Twelve coils are wound directly onto the teeth of a small stator, and at its front end they need a former that holds the end turns and keeps them off the metal round about. The datum is the stator's coated end face and axis. The teeth are 3.0 mm wide and the winding space runs from 11.0 to 15.8 mm radius. The gaps between tooth tips, 1.0 mm wide, must stay open for the winding needle. Three 1.0 mm holes lie at 16.5 mm radius, at 0°, 150° and 210° from the middle of one tooth. The end turns build up 1.9 mm. A 19.4 mm rotor passes through the middle, an earthed bore of 35 mm surrounds the part, and an earthed plate lies 4.2 mm ahead. The winding runs at 110 °C on a 325 V supply. Production is 20,000 a year.

The part touches hot wire at mains-level voltage, so I choose flame-retardant PBT with 30% glass, injection moulded.

It is a ring of 34 mm outside and 20.2 mm bore that repeats the outline of the teeth, so the needle's way stays open. Each tooth gets a bed 0.8 mm thick between an inner flange of 0.9 mm and an outer one of 1.2 mm, which thins to 0.64 mm midway between the teeth, all measured at the foot. Both flanges stand 2.9 mm high. The end turns reach 0.8 + 1.9 = 2.7 mm, so they stay 0.2 mm below the flanges and 1.5 mm from the plate ahead.

Three tapered pegs, 0.95 mm at the root and 1.4 mm long, enter the stator's holes and hold the ring while the coils are wound. The holes are unevenly spaced, so it fits at one angle only.

Upright walls without draft would drag in the mould, so all the ring's walls lean by 0.5° and thin toward the front. That takes 0.03 mm off each side over 2.9 mm: at the front the flanges are 0.85 mm and 1.15 mm thick, and the outer one 0.59 mm midway between the teeth. Over the long edges of each bed the wire turns down into the slots, and a square edge of glass-filled plastic can nick its enamel, so these edges have a radius of 0.4 mm.

The model, in FreeCAD:

```python
"""End insulator."""

import math
import FreeCAD as App
import Part
from FreeCAD import Vector

WALL_DRAFT, CORE_DRAFT = 0.5, 3  # degrees: the draft of the ring's walls, and the taper of the pegs
TEETH = 12
STATOR_BORE = 20
TOOTH_W, SHOE_BACK, YOKE_FACE, SLOT_MOUTH = 2.6, 10.8, 16, 1.4
STACK_HOLE_R = 16.5
PEG_ANGLES = (0, 150, 210)
COAT_T = 0.2
INSULATOR_D, INSULATOR_BORE, INSULATOR_T, INSULATOR_H = 34, 20.2, 0.8, 2.9
BED_R = 0.4  # where the wire turns down into the slots
PEG_D, PEG_L = 0.95, 1.4


def polar(r, angle):
    return (r * math.cos(math.radians(angle)), r * math.sin(math.radians(angle)))


def lean(depth, angle):
    return depth * math.tan(math.radians(angle))


STACK_POINTS = [polar(STACK_HOLE_R, a) for a in PEG_ANGLES]


def outline(points):
    """A closed outline through the points."""
    return Part.makePolygon(points + points[:1])


def flats(radius, z):
    """An outline with one flat side to each tooth, at this height; the radius is to the middle of a side."""
    half = 180 / TEETH
    return outline([Vector(*polar(radius / polar(1, half)[0], (2 * k + 1) * half), z) for k in range(TEETH)])


def around(shape, start_angle=0):
    """Copies of the shape about the axis, one to each tooth."""
    return [shape.rotated(Vector(0, 0, 0), Vector(0, 0, 1), start_angle + k * 360 / TEETH) for k in range(TEETH)]


bore = INSULATOR_BORE
shoe, yoke, flank, mouth = SHOE_BACK + COAT_T, YOKE_FACE - COAT_T, TOOTH_W / 2 + COAT_T, SLOT_MOUTH / 2 - COAT_T
thins = lean(INSULATOR_H, WALL_DRAFT)  # what the draft takes off each side of a wall at the front
crown = flank - lean(INSULATOR_T, WALL_DRAFT)

# on the tooth at +x; its ends run on into both flanges
bed = Part.Face(outline([
    Vector(SHOE_BACK, -flank, 0),
    Vector(SHOE_BACK, flank, 0),
    Vector(SHOE_BACK, crown, INSULATOR_T),
    Vector(SHOE_BACK, -crown, INSULATOR_T),
])).extrude(Vector(YOKE_FACE - SHOE_BACK, 0, 0))
bed = bed.makeFillet(BED_R, [e for e in bed.Edges
                             if e.BoundBox.XLength > 1 and e.CenterOfMass.z > INSULATOR_T / 2])

# the needle's way through the inner flange
gap_x = STATOR_BORE / 2 - 1
gap = Part.Face(outline([
    Vector(gap_x, -mouth, 0),
    Vector(gap_x, mouth, 0),
    Vector(gap_x, mouth + thins, INSULATOR_H),
    Vector(gap_x, -mouth - thins, INSULATOR_H),
])).extrude(Vector(4, 0, 0))

# Outer flange, beds, inner flange
former = Part.makeCone(INSULATOR_D / 2, INSULATOR_D / 2 - thins, INSULATOR_H)
former = former.cut(Part.makeLoft([flats(yoke, 0), flats(yoke + thins, INSULATOR_H)], True, True))
inner = Part.makeLoft([flats(shoe, 0), flats(shoe - thins, INSULATOR_H)], True, True)
former = former.fuse(around(bed) + [inner]).removeSplitter()

# The bore is turned so that its seam falls in a gap
bore_cone = Part.makeCone(bore / 2, bore / 2 + thins, INSULATOR_H)
bore_cone.rotate(Vector(0, 0, 0), Vector(0, 0, 1), 180 / TEETH)
former = former.cut(bore_cone)
former = former.cut(around(gap, start_angle=180 / TEETH))

pegs = [Part.makeCone(PEG_D / 2 - lean(PEG_L, CORE_DRAFT), PEG_D / 2, PEG_L, Vector(x, y, -PEG_L))
        for x, y in STACK_POINTS]
former = former.fuse(pegs).removeSplitter()

result = former
Part.show(result)
```
